One fixed axle crosses a rover's frame and carries a swinging suspension arm at each end. Positions run outward from the frame's middle, alike on both sides.

- Frame blocks: from 180 to 200 mm, bore 22.1 mm. Each has one M6 set screw, pointing at the axis from the front at 190 mm.
- A loose spacer, bore 20.1 mm, must seat on the block's outer face, from 200 to 203.5 mm.
- Two ball bearings, bore 20 mm: inner rings from 203.5 to 210.5 mm and from 247 to 254 mm.
- The outer bearing's inner ring must be kept on from outside, with about 0.1 mm of play.
- Load: 300 N upward at 360 mm on each side, three times that in a shock.
- The axle must neither turn nor slide.
- Dry sand and dust. Two a year.

The load stresses the axle most where it leaves the block: 300 N × 160 mm = 48 N m. On a 20 mm journal that is 61 MPa, or 183 MPa in a shock. The step there is sharp and may double it, which 6061 would not stand. I take 7075-T6, with a yield of about 500 MPa.

Bright 22 mm bar runs through both blocks as bought, so only the two journals are turned. They measure 19.98 mm, give or take 0.01 mm. A bearing's bore may be 0.01 mm under 20 mm, and both bearings, pressed into the arm beforehand, must slide on with it; a journal of 20.00 mm could be 0.01 mm too thick for that. Their shoulders lie at 199.75 mm, 0.25 mm inside the blocks' faces, so the spacers seat on the blocks and not on the axle.

The ends lie at 254.1 mm. A large washer under an M8 screw clamps on the end and leaves the bearing its 0.1 mm. The threads are 17 mm deep.

Two milled flats, 1 mm deep and 16 mm long, take the set screws. They stop the axle from turning, while the screws' grip keeps it from sliding. The screws' burrs stay below the surface that slides through the bores.

CAD program (CadQuery, mm):

```python
"""Rocker axle."""

import cadquery as cq

PITCH = {2.5: 0.45, 3: 0.5, 4: 0.7, 5: 0.8, 6: 1, 8: 1.25, 10: 1.5}
LEAD = 0.5
END_PLAY = 0.1  # between each outer bearing and its end washer
SHAFT_SHORT = 0.25  # each shoulder lies so far inside its block's outer face
ARCH_T = 20
ROCKER_Y = 236
AXLE_BEARING = (20, 32, 7, 35, 1.5)  # F6804
AXLE_SLIP = 0.02  # the journals are so much under the bearings' nominal bore, give or take 0.01, so that the arm slides on
AXLE_D = 22
AXLE_FLAT = (16, 12, 1)
TUBE = 20
FRAME_HALF = 200
RAIL_Y = FRAME_HALF - TUBE / 2


def turn(profile):
    """Revolves a half section of (diameter, z) corners about z."""
    points = [(d / 2, z) for d, z in profile]
    return cq.Workplane("XZ").polyline(points).close().revolve(360, (0, 0), (0, 1))


def tap(body, face, m, depth):
    """Blind thread, with the core hole three pitches deeper."""
    core = round(m - PITCH[m] + 0.001, 2)
    body = body.faces(face).workplane(origin=(0, 0, 0)).hole(m, depth)
    return body.faces(face).workplane(origin=(0, 0, 0)).hole(core, depth + 3 * PITCH[m])


ROCKER_FACE = ROCKER_Y + ARCH_T
ROCKER_HUB_END = ROCKER_FACE - AXLE_BEARING[4] - 2
AXLE_HALF, AXLE_SHOULDER, AXLE_FLAT_X = ROCKER_HUB_END + AXLE_BEARING[4] + END_PLAY, FRAME_HALF - SHAFT_SHORT, AXLE_D / 2 - AXLE_FLAT[2]

d = AXLE_BEARING[0] - AXLE_SLIP
half = [(AXLE_D, AXLE_SHOULDER), (d, AXLE_SHOULDER), (d, AXLE_HALF - LEAD), (d - 1, AXLE_HALF), (0, AXLE_HALF)]
axle = turn([(d, -z) for d, z in reversed(half)] + half)
axle = tap(axle, ">Z", 8, 17)
axle = tap(axle, "<Z", 8, 17)
flats = (
    cq.Workplane("YZ", origin=(AXLE_FLAT_X, 0, 0))
    .pushPoints([(0, -RAIL_Y), (0, RAIL_Y)])
    .slot2D(*AXLE_FLAT[:2], angle=90)
    .extrude(AXLE_D)
)

result = axle.cut(flats)
```
